If the drive rod of an animatronic neck is ever uncoupled, the neck sinks and its balance lever rises inside the body. This part holds the rubber buffer that the lever then rests against. It stands on two upright 60 mm square tubes, 500 mm apart between centres, with level tops. The buffer, 50 mm across and 40 mm high, hangs midway between them, 20 mm behind their centre line, on an M10 stud 12 mm long. A vertical plate of the back's frame, 4.76 mm thick, lands on top at mid-span with a foot 60 mm long fore and aft. Take 1 kN upward at the buffer. The frame is galvanised and stands outdoors; twelve are built a year.

A flat bar across the two posts does the job: S235 plate, 580 x 80 x 12.7 mm, laser cut, tapped M10, welded on and galvanised with the frame. The thread is masked in the zinc bath: zinc would clog it, and the frame plate over the hole then keeps a tap from running through.

The stud sets the thickness. Its 12 mm ends 0.7 mm under the upper face, so the frame plate can stand straight over the hole. At mid-span 1 kN gives 1 kN × 500 mm / 4 = 125 N m. Across the hole 70 mm of width is left, so the stress is 125,000 / 1880 mm³ = 66 MPa.

The 80 mm width takes the 60 mm foot with 10 mm to spare at each end, and the bar runs 10 mm past the posts' outer sides to leave room for the weld. The 1 kN covers a neck that settles. A free fall from the top of its travel would hit much harder and has to be tested.

CAD program (CadQuery, mm):

```python
"""Buffer bridge."""

import cadquery as cq

T13 = 12.7


def plate(outline, thickness, holes=(), corner=0):
    """A cut plate: an outline of points, and holes (x, y, diameter)."""
    cut = cq.Workplane("XY").polyline(outline).close().extrude(thickness)
    if corner:
        cut = cut.edges("|Z").fillet(corner)
    for x, y, d in holes:
        cut = cut.cut(cq.Workplane("XY").moveTo(x, y).circle(d / 2).extrude(thickness))
    return cut


def oblong(x0, x1, y0, y1):
    return [(x0, y0), (x1, y0), (x1, y1), (x0, y1)]


POST = (60, 60, 3)
FRAME_X = 250
BUFFERS = {
    "Small buffer": dict(d=25, high=10, stud=6, stud_length=12, rubber="polyurethane", grams=14),
    "Flat buffer": dict(d=50, high=20, stud=10, stud_length=12, rubber="polyurethane", grams=75),
    "Buffer": dict(d=50, high=40, stud=10, stud_length=12, rubber="polyurethane", grams=120),
    "Sway buffer": dict(d=80, high=63, stud=12, stud_length=18, rubber="400 J NR", grams=600),
}

reach = FRAME_X + POST[0] / 2 + 10

result = plate(oblong(-reach, reach, -40, 40), T13, [(0, 20, BUFFERS["Buffer"]["stud"])], 8)
```
